This divider stands on the mid-plane of a vacuum climber, between left and right foam rollers, at both axles. Datum: upper axle; x up the wall, y away from it; the lower axle is at x −436, its surroundings mirrored. Belts and vacuum push the axles together with 2.1 kN. Free roller ends lie 2 mm either side of mid-plane and want 1 mm of squeeze; their hubs, radius 41, must stay outside the vacuum between the axles. Each axle passes a yoke, 6.35 thick, x −16.5 to 27, y ±16.5, drawn 4 mm either way by an M3 screw from the outer end. M6 ties cross at x −118, y ±22. The drives' plugs, radius 8, end 14 mm either side of mid-plane at x −216, y 0, and pull off toward it. Deck underside: y 145.7, M4 screws at x −83 and −43. Bulkhead: lower edge y 97.7, outer face x −1.5. A rubbing shoe hangs at y −52 from M3 screws, x −84 and −72. Twelve a year.

One plate for both axles takes the thrust from one to the other. I cut it by laser from 6.35 mm 6061, the yoke's thickness, which squeezes each roller end by (6.35 − 4)/2 = 1.2 mm.

A spine 12 mm high joins the ends, low between the axles. The direct stress is 2,100/(12 × 6.35) = 28 MPa. The spine lies 26 mm off the axle line, so the deck screws and ties must keep the ends from turning.

Each yoke slides in a slot 51.5 × 33.2 mm, with 19 mm of metal beyond it for the M3 screw. On the vacuum side no window comes within radius 56, so the plate covers the hubs. Beyond the axle it is cut away above y 24, so the hubs lie open to outside air.

A hook rises 10 mm outside the bulkhead, 0.2 mm clear of its outer face. Windows take out weight elsewhere. The deck and shoe screws go into threads in the plate's edge.

CAD program (FreeCAD, mm):

```python
"""Axle plate."""

import FreeCAD as App
import Part
from FreeCAD import Vector
from math import radians, tan

PITCH = {3: 0.5, 4: 0.7, 5: 0.8, 6: 1, 8: 1.25, 10: 1.5}
TAP_DRILL = {3: 2.5, 4: 3.3, 5: 4.2, 6: 5, 8: 6.8, 10: 8.5}
CLEAR = {3: 3.4, 4: 4.5, 5: 5.5, 6: 6.6, 8: 9, 10: 11}
AXLE_X, AXLE_Z = 218, 88
CHASSIS_T = 2.28
DECK_Z = 236
ROOF_Z = DECK_Z - CHASSIS_T
BULKHEAD_H = 48
BULKHEAD_FACE = 216.5
BAR_THREAD = 11
AXLE_PLATE_T, AXLE_PLATE_XS, ADJUST, YOKE_H, YOKE_NOSE = 6.35, (135, 175), 4, 33, 27
KEEL, KEEL_XS, NOSE_R, HOOK = 52, (-90, 26), 50, (8, 10)  # the axle plate ends 36 off the wall
SEAL_LAND_R, NOSE_TOP = 56, 24  # a whole land of the axle plate shuts the hubs off from the chamber; above its nose they lie open to the air
SPINE_H = 12  # the axle plate runs on under the drives' plugs from one axle to the other
SOLE_SCREW_XS = (-84, -72)
TIE_X = 100
TIE_DZ = 22


def prism(*points):
    """A body of the plate's thickness, centred on z = 0, through (x, y) points."""
    corners = [Vector(x, y, -AXLE_PLATE_T / 2) for x, y in points]
    face = Part.Face(Part.makePolygon(corners + corners[:1]))
    return face.extrude(Vector(0, 0, AXLE_PLATE_T))


def disc(x, y, r):
    """A round body of the plate's thickness."""
    return Part.makeCylinder(r, AXLE_PLATE_T, Vector(x, y, -AXLE_PLATE_T / 2))


def rounded(body, r, corners=None):
    """The body with its upright edges filleted, all of them or those at the (x, y) corners."""
    edges = [e for e in body.Edges if e.BoundBox.ZLength > 1]
    if corners:
        edges = [e for e in edges
                 if any(e.CenterOfMass.distanceToPoint(Vector(x, y, 0)) < 0.01 for x, y in corners)]
    return body.makeFillet(r, edges)


def drill_point(d):
    return d / 2 / tan(radians(59))


def drill_depth(size, thread):
    return thread + 3 * PITCH[size]


def thread_room(at, way, size, depth):
    """Blind tapped hole that enters at a point and runs along way."""
    core, end = TAP_DRILL[size], drill_depth(size, depth)
    thread = Part.makeCylinder(size / 2, depth, at, way)
    drill = Part.makeCylinder(core / 2, end, at, way)
    point = Part.makeCone(core / 2, 0, drill_point(core), at + way * end, way)
    return thread.multiFuse([drill, point])


def yoke_outline(travel=0, play=0):
    length, height = YOKE_NOSE + YOKE_H / 2 + 2 * travel, YOKE_H + 2 * play
    middle = (YOKE_NOSE - YOKE_H / 2) / 2
    corner = Vector(middle - length / 2, -height / 2, -AXLE_PLATE_T / 2)
    return rounded(Part.makeBox(length, height, AXLE_PLATE_T, corner), 6)


def make_axle_plate():
    """Each end stands between two rollers, guides their axle's yoke in a slot, and hooks over a bulkhead's sill; the spine holds the axles apart against belts and vacuum.
    The origin is on the upper axle"""
    roof, sill = ROOF_Z - AXLE_Z, ROOF_Z - BULKHEAD_H - AXLE_Z
    tie, back, front = TIE_X - AXLE_X, AXLE_PLATE_XS[0] - AXLE_X - 12, AXLE_PLATE_XS[1] - AXLE_X + 12
    (hook, rise), face, spine = HOOK, BULKHEAD_FACE - AXLE_X + 0.2, -TIE_DZ - 10

    plate = prism((NOSE_R, NOSE_TOP), (hook, NOSE_TOP), (hook, sill + rise), (face, sill + rise), (face, sill), (front, sill), (front, roof), (back, roof),
                  (tie - 11, TIE_DZ + 8), (tie - 11, spine + SPINE_H), (-AXLE_X, spine + SPINE_H), (-AXLE_X, spine), (tie - 11, spine),
                  *[(x, -KEEL) for x in KEEL_XS], (NOSE_R, -28))
    plate = rounded(plate, 6, [(hook, NOSE_TOP), (tie - 11, spine + SPINE_H)])

    cuts = [disc(tie, dz, CLEAR[6] / 2) for dz in (-TIE_DZ, TIE_DZ)]
    cuts.append(yoke_outline(ADJUST, 0.1))
    land = disc(0, 0, SEAL_LAND_R)
    for window in (
        prism((-108, -28), (-88, -40), (-30, -40), (-30, 12), (-108, 22)),
        prism((-110, 33), (-12, 25), (-12, 86), (-43, 88), (-43, 128), (-88, 128)),
    ):
        cuts.append(rounded(window.cut(land).Solids[0], 6))

    cuts += [thread_room(Vector(x - AXLE_X, roof, 0), Vector(0, -1, 0), 4, BAR_THREAD) for x in AXLE_PLATE_XS]
    cuts += [thread_room(Vector(x, -KEEL, 0), Vector(0, 1, 0), 3, 8) for x in SOLE_SCREW_XS]
    cuts.append(Part.makeCylinder(CLEAR[3] / 2, NOSE_R - YOKE_NOSE, Vector(NOSE_R, 0, 0), Vector(-1, 0, 0)))
    for tool in cuts:
        plate = plate.cut(tool)

    other = plate.mirror(Vector(-AXLE_X, 0, 0), Vector(1, 0, 0))
    return plate.fuse(other).removeSplitter()


result = make_axle_plate()
Part.show(result)
```
